Background: the mast of an uncrewed survey boat has two tubular aluminium legs that lean towards each other. Something must tie their tops together and carry the command aerial. One is needed per boat, 30 a year.

From a datum midway between the leg tops, x forward, y sideways:

- Leg ends: tubes 18 mm across with a 13 mm bore, cut level, at y = ±40. They lean 3 degrees.
- Aerial: a whip 260 mm long, 60 g, with an M12 x 1 thread 16 mm long and a seat 16 mm across. It stands at x = -24, y = 0, with its nut and cable plug below.
- Rain must not run into the tubes.
- A hand's push on the mast comes much lower down; here only the whip's weight and swaying count.

Little force arrives here, so the part is mostly a lid and a tie. One 2 mm sheet of 5052-H32 lies flat across both level leg ends and is welded to them. That covers the bores against rain and fixes the legs' spacing at the top.

Its ends are bent down outside the legs, 14 mm past the bend, at 87 degrees so that they follow the lean. They stiffen the sheet and cover the tube ends. The flat part reaches just past each tube's outer side, so the tubes seat on flat metal and not in the bend. The bent ends stand only 2.3 mm off the tubes and reach 16 mm down, so a torch can't get at the tubes' outermost sides. The weld stops short there, which is strong enough for the whip, but alone it would leave the bores open to water. So after coating, the mast is turned head down and a bead of neutral-cure silicone is run into each gap through a 1.5 mm nozzle, to close the seam from weld to weld.

The sheet is 48 mm long fore and aft, from 12 mm ahead of the legs' axes to 36 mm behind, because the whip stands behind them. A 12.5 mm hole takes its thread; with 2 mm of sheet, 14 mm of thread is left for nut and plug. Laser cutting and two bends make it without tooling.

CAD program (OpenSCAD, mm):

```openscad
// Mast head.
//
// x is measured along the boat: the brief's datum, midway between the leg tops, lies at x = 60, y = 0, z = 0, on the sheet's underside.

$fn = 96;
eps = 0.01;

DECK_Z = 359;
MAST_Y = 100;
MAST_LEAN = 3;
MAST_TOP = 1513;
LEG_D = 18;
LEG_SOCKET = 24;
FOOT = [52, 30, 32];
LEG_Z = DECK_Z + FOOT[2] - LEG_SOCKET;
WHIP_X = 36;
SHELF_T = 2;

x0 = 24;
x1 = 72;
flange = 14;    // height past the bend
holes = [[WHIP_X, 0, 12.5]];    // x, y, d

function leg_y(z) = MAST_Y - (z - LEG_Z) * tan(MAST_LEAN);

// The head's gussets cover the legs
half = leg_y(MAST_TOP) + LEG_D / 2 + 0.5;
angle = 90 - MAST_LEAN;


// Half of the bent sheet's section, as (y, z)
module section(t, half, angle, flange) {
    steps = ceil($fn * angle / 360);
    function bend(r, a) = [half + r * sin(a), -t + r * cos(a)];
    fall = flange * [cos(angle), -sin(angle)];

    polygon(concat(
        [[0, 0], [0, t]],
        [for (i = [0 : steps]) bend(2 * t, angle * i / steps)],
        [bend(2 * t, angle) + fall, bend(t, angle) + fall],
        [for (i = [steps : -1 : 0]) bend(t, angle * i / steps)]
    ));
}


// What rounding takes off a corner at the origin, with the sheet towards +x and -y
module corner_waste(r) {
    difference() {
        translate([-eps, -r]) square(r + eps);
        translate([r, -r]) circle(r);
    }
}


// A sheet bent twice about x at a radius of its thickness. The web lies on z = 0, flat to y = half; the flanges fall by angle.
module channel(t, half, angle, flange, holes = [], corner = 2) {
    difference() {
        translate([x0, 0, 0])
            rotate([90, 0, 90])
                linear_extrude(x1 - x0) {
                    section(t, half, angle, flange);
                    mirror([1, 0]) section(t, half, angle, flange);
                }

        for (side = [0, 1])
            mirror([0, side, 0])
                translate([0, half, -t])
                    rotate([-angle, 0, 0])
                        translate([0, flange, t - eps])
                            linear_extrude(t + 2 * eps) {
                                translate([x0, 0]) corner_waste(corner);
                                translate([x1, 0]) mirror([1, 0]) corner_waste(corner);
                            }

        for (h = holes)
            translate([h[0], h[1], -eps])
                cylinder(d = h[2], h = t + 2 * eps);
    }
}


// After welding and coating, silicone closes the seams behind the bent ends; the bead isn't drawn
channel(SHELF_T, half, angle, flange, holes);
```
